The nose of a spraying drone needs a cover for its electronics bay and satellite antenna.

Datum: the deck's top on the centreline, between the rear pair of lugs; distances run forward.

- Lugs: M3 threads 11 mm above the deck. Outer faces at x ±131.7 (at 0) and ±121.6 (at 88 mm), leaning inward 3 degrees, turned 4 and 9 degrees toward the nose.
- Bay: 133 mm wide, 165 over the ears at its foot, and 58 high as far as 65 mm, then falling to 36 high at 135 mm.
- The tank stands 23 mm behind the lugs.
- Antenna: 54 mm across, centred at 210 mm, on a lower plate 48 mm below the deck that reaches 246 mm. It needs a clear view of the sky.
- The front arms swing backward through both sides. Their tops, with the screw heads, lie 5 mm below the deck, and they need the space from 100 mm rearward.

Years of sun, spray and hosing; bumps at the front. It comes off for service. 1,000 a year.

Radio must pass and the sun must not embrittle it, so the cover is ASA, which keeps its toughness outdoors. With 1,000 a year and a curved shape I injection mould it, with a wall of 2.2 mm.

It reaches from 20 mm behind the rear lugs, 3 mm short of the tank, to 271 mm ahead, beyond the lower plate. The roof falls toward the nose as the bay does. Raised edges and two creases along the hood stiffen the large thin surface, and a raised bumper in the chin meets obstacles first. Under solid creases the wall would grow to about 4 mm, nearly twice its 2.2, and sink as it cools. So the inside is hollowed to follow each crease, up to 1.8 mm deep, which keeps the wall close to 2.2 mm.

Each side is open up to 2 mm above the deck, from about 104 mm rearward, for the arms. The openings run out at the lower edge, so the tool needs no slides for them. The sides lean 3 degrees, which releases the moulding and lays it flat on the lugs. The four 3.4 mm screw holes lie across the tool's pull and are drilled afterwards.

The model, in build123d:

```python
"""Canopy. The nose points toward -y; the brief's datum lies at y = -150, z = 390."""

import functools
import math
from build123d import *

FRAME_Z = 365
PLATE_T, FRAME_GAP = 2, 46
UPPER_Z = FRAME_Z + FRAME_GAP / 2
UPPER_TOP = UPPER_Z + PLATE_T
CLEAR = {3: 3.4, 4: 4.5, 5: 5.5, 6: 6.6, 8: 8.5, 12: 12.5}
CANOPY_WALL, CANOPY_REAR, CANOPY_RIM, CANOPY_SILL, CANOPY_NOTCH, CANOPY_DRAFT = 2.2, -130, 344, 392, -256, 3
CANOPY_ROWS = [(-125, 470, 72, 469, 444, 453), (-175, 467, 71, 464, 440, 444), (-225, 457, 69, 453, 431, 430), (-275, 441, 67, 435, 418, 412),
               (-325, 421, 65, 411, 401, 389), (-375, 396, 63, 381, 376, 361), (-425, 367, 61, 348, 343, 330)]
BROW = [(0, -411), (54, -383), (112, -333)]
BROW_BEVEL = [(0, -411, 370), (60, -379, 373), (0, -399, 383)]
CHIN = [(0, -420), (56, -399), (112, -336)]
CHIN_LIP, CHIN_TOP = 349, 359
BUMPER_TIP, BUMPER_R, BUMPER_BACK, BUMPER_TOP, BUMPER_HALF, BUMPER_FLANK, BUMPER_LEAN = -421.5, 85, -370, 362, 28, 30, 9  # raised in the middle of the chin
CREASE_ROWS = [(-236, 28, 1, -0.4), (-260, 32, 3.5, 1.3), (-280, 35, 5, 2), (-305, 31, 4.5, 1.8), (-330, 27, 4, 1.5), (-355, 25, 3, 1.1), (-378, 24, 1, -0.4)]
LUG_YS = (-150, -238)
LUG_Z = 401
UP = (Align.CENTER, Align.CENTER, Align.MIN)


def slope(degrees):
    return math.tan(math.radians(degrees))


def both_sides(half):
    """A symmetric outline from its right half."""
    return [*half, *[(-x, y) for x, y in half[::-1]]]


def outline(points, plane=Plane.XY, radius=0):
    with BuildSketch(plane) as sketch:
        with BuildLine():
            Polyline(*points, close=True)
        make_face()
        if radius:
            fillet(sketch.vertices(), radius)
    return sketch.sketch


def smooth_wire(corners, cuts):
    """A closed wire through the corners, each blended over its cut length."""
    points, edges, ends = [Vector(c) for c in corners], [], []
    for k, (p, cut) in enumerate(zip(points, cuts)):
        a, b = (p + (q - p).normalized() * cut for q in (points[k - 1], points[(k + 1) % len(points)]))
        ends.append((a, p, b, cut))
    for k, (a, p, b, cut) in enumerate(ends):
        if cut:
            edges.append(Edge.make_bezier(a, p, b, weights=[1, 0.8, 1]))
        edges.append(Edge.make_line(b, ends[(k + 1) % len(ends)][0]))
    return Wire(edges)


def inset(corners, wall):
    """The corners of an anticlockwise outline, moved in by one wall."""
    out = []
    for k, p in enumerate(map(Vector, corners)):
        a, b = (p - Vector(corners[k - 1])).normalized(), (Vector(corners[(k + 1) % len(corners)]) - p).normalized()
        q = p + Vector(-a.Y - b.Y, a.X + b.X) * (wall / (1 + a.dot(b)))
        out.append((q.X, q.Y))
    return out


def canopy_half_width(y, z=CANOPY_SILL):
    run = CANOPY_REAR - y
    return 135 - 0.05 * run - 0.0005 * run ** 2 - (z - CANOPY_SILL) * slope(CANOPY_DRAFT)


def lug_place(side, y, half_width):
    """On the upper plate, against the inside of a cover, with x pointing out through its wall."""
    toe = math.degrees(math.atan(half_width(y + 0.5) - half_width(y - 0.5)))
    return Pos(side * (half_width(y) - CANOPY_WALL - 0.03), y, UPPER_TOP) * Rot(0, 0, -toe if side > 0 else 180 + toe)


CANOPY_LUGS = [lug_place(side, y, lambda y: canopy_half_width(y, UPPER_TOP)) for y in LUG_YS for side in (1, -1)]
LUG_FACE = Pos(-(LUG_Z - UPPER_TOP) * slope(CANOPY_DRAFT), 0, LUG_Z - UPPER_TOP) * Rot(0, 90 - CANOPY_DRAFT, 0)


@functools.cache
def canopy_skin(wall):
    sections = []
    for k, (y, ridge, hood, edge, trough, shoulder) in enumerate(CANOPY_ROWS):
        a, b = CANOPY_ROWS[max(k - 1, 0)], CANOPY_ROWS[min(k + 1, len(CANOPY_ROWS) - 1)]
        drop = wall * (math.hypot(1, (b[3] - a[3]) / (b[0] - a[0])) - 1)
        half = [(canopy_half_width(y, 290), 290), (canopy_half_width(y, shoulder - drop), shoulder - drop), (hood + 10, trough - drop), (hood, edge - drop)]
        corners = inset([*half, (0, ridge - drop), *[(-x, z) for x, z in half[::-1]]], wall)
        cuts = [0, 6 - wall * 0.8, 4 + wall * 0.1, 4 - wall * 0.4]
        sections.append(smooth_wire([(x, y, z) for x, z in corners], [*cuts, 0, *cuts[::-1]]))
    return Solid.make_loft(sections)


def canopy_bumper(wall, bottom):
    radius = lambda z: BUMPER_R - wall - (z - CANOPY_RIM) * slope(BUMPER_LEAN)
    front = [(BUMPER_HALF + (BUMPER_TOP - z) / slope(BUMPER_FLANK) - wall / math.sin(math.radians(BUMPER_FLANK)), z) for z in (bottom, BUMPER_TOP - wall)]
    with BuildPart() as bumper:
        with Locations((0, BUMPER_TIP + BUMPER_R, bottom)):
            Cone(radius(bottom), radius(BUMPER_TOP), BUMPER_TOP - bottom, align=UP)
        extrude(outline(both_sides(front), Plane.XZ.offset(-BUMPER_BACK)), amount=BUMPER_R, dir=(0, -1, 0), mode=Mode.INTERSECT)
    return bumper.part


def canopy_nose(wall, bottom, rear):
    """The plan of the canopy, raised with draft: a chin below, the face set back above it."""
    wires = []
    for plan, z, true_at in ((CHIN, bottom, CANOPY_RIM), (CHIN, CHIN_LIP - 0.7 * wall, CANOPY_RIM), (BROW, CHIN_TOP - 0.6 * wall, CHIN_TOP), (BROW, 490, CHIN_TOP)):
        tip, middle, end = [Vector(x, y + wall * steep + (z - true_at) * slope(CANOPY_DRAFT), z) for (x, y), steep in zip(plan, (1.06, 1.2, 1.45))]
        right = [end, Vector(160, -270, z), Vector(160, rear, z)]
        corners = [*right, *[Vector(-p.X, p.Y, z) for p in right[::-1]]]
        wires.append(Wire([Edge.make_three_point_arc(tip, middle, end), *[Edge.make_line(p, q) for p, q in zip(corners, corners[1:])],
                           Edge.make_three_point_arc(corners[-1], Vector(-middle.X, middle.Y, z), tip)]))
    tip, edge, ridge = map(Vector, BROW_BEVEL)
    up = (edge - tip).cross(ridge - tip).normalized()
    with BuildPart() as nose:
        add(Solid.make_loft(wires, ruled=True))
        for side in (1, -1):
            split(bisect_by=Plane(tip, z_dir=(side * up.X, up.Y, up.Z)).offset(-wall), keep=Keep.BOTTOM)
        add(canopy_bumper(wall, bottom))
    return nose.part


def canopy_notch(inside=0.0):
    """The opening on each side in which the front arms swing."""
    points = [(CANOPY_NOTCH - 4 - inside, 330), (CANOPY_NOTCH + 2 - inside, CANOPY_SILL - 8), (CANOPY_NOTCH + 10 - inside, CANOPY_SILL + inside), (-60, CANOPY_SILL + inside), (-60, 330)]
    with BuildPart() as notch:
        extrude(outline(points, Plane.YZ), amount=200, both=True)
    return notch.part


def canopy_creases(wall):
    """The two creases along the hood, moved in by one wall, measured square to their flanks."""
    skin, sections = canopy_skin(wall), []
    height = lambda x, y: max(point.Z for point, _ in skin.find_intersection_points(Axis((x, y, 600), (0, 0, -1))))
    for y, x, half, high in CREASE_ROWS:
        drop = wall * (math.hypot(1, (high + 0.9) / (half + 1)) - 1)
        sections.append(Wire.make_polygon([(x + dx, y, height(x + dx, y) + dz - drop) for dx, dz in ((-half - 1, -0.9), (0, high), (half + 1, -0.9))]))
    crease = Solid.make_loft(sections, ruled=True)
    return [crease, crease.mirror(Plane.YZ)]


@functools.cache
def canopy_moulding():
    with BuildPart() as canopy:
        add(canopy_skin(0) & canopy_nose(0, CANOPY_RIM, CANOPY_REAR))
        add(canopy_creases(0))
        add(canopy_skin(CANOPY_WALL) & canopy_nose(CANOPY_WALL, CANOPY_RIM - 5, CANOPY_REAR + 3), mode=Mode.SUBTRACT)
        add(canopy_creases(CANOPY_WALL), mode=Mode.SUBTRACT)  # the inside follows them, so that the wall doesn't sink
        add(canopy_notch(), mode=Mode.SUBTRACT)
    return canopy.part


moulding = canopy_moulding()
lugs = CANOPY_LUGS

with BuildPart() as cover:
    add(moulding)
    with Locations(*[lug * LUG_FACE for lug in lugs]):
        Cylinder(CLEAR[3] / 2, 6 * CANOPY_WALL, mode=Mode.SUBTRACT)

result = cover.part
```
